A servo motor's resolver and wiring need a cover that our workshop can take off with the motor in place. The cover butts against the housing's rear end, which is 77 mm round but for a flat top, 57 wide and 39.5 above the axis; take that end as zero.

It slides over a carrier 71.95 mm in diameter that stands out 10.5. The carrier has an O-ring of 1 mm cord in a groove 0.75 deep, from 8.1 to 9.4, and three blind radial M3 holes at 6, spaced 120°. The tallest things inside are four screw heads that reach 13.5. They lie on a 65 circle and are 6 wide. Up to 25 mm of length is free. The motor is splashed with coolant and gets knocked in transport. Count on 1,200 a year.

It is a plain round cup, so it is turned from aluminium 6061-T6 bar, then drilled and countersunk. At 1,200 a year that needs no forming tool.

The outside is 77, flush with the round part of the housing; the flat top stands out beyond it. The bore of 72 fits the carrier and squeezes the O-ring by 22%; a 0.5 lead-in at the mouth helps it over the ring. That leaves a wall of 2.5, enough for a 6.8 countersink: the cone takes 1.7 and about 0.8 of straight hole remains. The M3 heads therefore lie sunk, where they catch on nothing. The O-ring crosses the holes each time the cap goes on or off, and springs about 0.2 into them, so sharp inner edges could cut it. They are therefore rounded by 0.3. That leaves about 0.5 of straight hole, and the rounding ends at 8, short of the ring's groove at 8.1.

The cup is 16.5 long with a 2 mm floor, so its inside ends at 14.5, 1 clear of the screw heads. The outer rear edge is rounded by 1. With the screws on the side, the cap comes straight off to the rear.

The model, in CadQuery:

```python
"""Rear cap. z runs to the rear along the axis; the housing's rear end, the brief's zero, is at z = 205."""

import math
import cadquery as cq

LEAD_IN = 0.5
EDGE_BREAK = 0.3
SMALL_CLEAR_D = 3.4
BODY_D = 77
HOUSING_END = 205
SEAT_D = 72
CAP_END, CAP_EDGE_R = 221.5, 1
CAP_WALL, CAP_FLOOR_T = (BODY_D - SEAT_D) / 2, 2
CAP_SCREW_AT, CAP_SCREW_ANGLES = 211, (30, 150, 270)
CAP_SINK_D = 6.8


def polar(radius, angle):
    return radius * math.cos(math.radians(angle)), radius * math.sin(math.radians(angle))


def half_section(*outlines):
    """The outline between (diameter, z) points, to be revolved about z."""
    return cq.Workplane("XZ").polyline([(d / 2, z) for outline in outlines for d, z in outline]).close()


def radial(angle, radius, z):
    """A plane at that radius whose normal points away from the axis."""
    return cq.Plane(origin=(*polar(radius, angle), z), xDir=(0, 0, 1), normal=(*polar(1, angle), 0))


CAP_OUTSIDE = [(BODY_D - 2 * EDGE_BREAK, HOUSING_END), (BODY_D, HOUSING_END + EDGE_BREAK), (BODY_D, CAP_END)]
CAP_INSIDE = [(SEAT_D + 2 * LEAD_IN, HOUSING_END), (SEAT_D, HOUSING_END + LEAD_IN), (SEAT_D, CAP_END - CAP_FLOOR_T)]

cap = (
    half_section(CAP_OUTSIDE, [(0, CAP_END), (0, CAP_END - CAP_FLOOR_T)], CAP_INSIDE[::-1])
    .revolve(360, (0, 0, 0), (0, 1, 0))
    .edges(">Z")
    .fillet(CAP_EDGE_R)
)
for a in CAP_SCREW_ANGLES:
    cap = (
        cap.copyWorkplane(cq.Workplane(radial(a, BODY_D / 2, CAP_SCREW_AT)))
        .pushPoints([(0, 0)])
        .cskHole(SMALL_CLEAR_D, CAP_SINK_D, 90, depth=2 * CAP_WALL)
    )

bore = sorted(cap.faces("%CYLINDER").vals(), key=lambda f: f.Area())[-2]  # only the outside is larger
cap = cap.newObject(
    [edge for wire in bore.innerWires() for edge in wire.Edges()]
).fillet(EDGE_BREAK)  # the O-ring crosses the holes

result = cap
```
